A driven roller under a pool robot scrubs algae and sends dirt toward the suction slot. We need its soft outer part, 100,000 a year.

It goes over a plastic tube 36 mm across, between two flanges 256 mm apart and 48 across. The pool floor lies 34.5 mm from the roller's axis, and the hull's tunnel curves round it at 37.5 mm. The roller turns at 130 rpm in either direction while the robot travels at 12 m/min. Scrubbing takes up to 1 N m. If the roller jams, the drive can put 3 N m into it, and slipping on the tube then does no harm. It has to work on tile, liner and concrete without marking them, in chlorinated water, and be replaceable when worn.

The surface must bend and grip but not scratch, which suggests a soft TPE. It is injection moulded round a mandrel in one piece, so there are no bristles to lose.

The fins reach a radius of 35.5 as moulded. Stretched over the tube, the sleeve carries them out by nearly 0.4, so they press about 1.4 into the floor and clear the tunnel by about 1.6. Twelve of them, 2.4 thick at the root and 1.2 at the tip, are slit into eleven tabs each, so that every tab follows uneven tile by itself. An 8° sweep from the middle to both ends makes a shallow chevron, and the tabs of a fin land one after another.

No glue holds it, so a worn sleeve can be pulled off once an end plug is out. The bore is 2.2 % under the tube's size. With a modulus near 10 MPa that gives about 0.03 MPa of pressure; even at a wet friction of 0.2 it carries some 3 N m, against 1 in use. At 255.6 long it fits between the flanges with 0.2 at each end.

CAD program (CadQuery, mm):

```python
"""Front sleeve."""

import cadquery as cq

FRONT_BRUSH_R, FRONT_TUBE_D, FRONT_HALF = 35.5, 36, 128
FRONT_FINS = (12, 8)


def around(shape, count, start=0):
    return [shape.rotate((0, 0, 0), (0, 0, 1), start + 360 * k / count) for k in range(count)]


def sleeve(d, half, r, fins, sweep):
    """A soft sleeve whose fins are slit into tabs; sweep turns the fins into a shallow chevron."""
    edges = [-half, *(s * (7 + k * (half - 7) / 5) for s, ks in ((-1, range(4, -1, -1)), (1, range(5))) for k in ks), half]

    def section(z):
        corners = [(d / 2 + 1, -1.2, z), (r, -0.6, z), (r, 0.6, z), (d / 2 + 1, 1.2, z)]
        wire = cq.Wire.makePolygon([cq.Vector(*c) for c in corners], close=True)
        return wire.rotate((0, 0, 0), (0, 0, 1), sweep * abs(z) / half)

    tabs = [cq.Solid.makeLoft([section(a + 0.6), section(b - 0.6)], True) for a, b in zip(edges, edges[1:])]
    brush = (
        cq.Workplane("XY")
        .workplane(offset=-half)
        .circle(d / 2 + 2)
        .circle(0.978 * d / 2)  # stretched over its tube
        .extrude(2 * half)
    )
    tabs_around = [fin for tab in tabs for fin in around(tab, fins, 180 / fins - sweep / 2)]
    return brush.union(cq.Workplane("XY").newObject(tabs_around))


result = sleeve(FRONT_TUBE_D, FRONT_HALF - 0.2, FRONT_BRUSH_R, *FRONT_FINS)
```
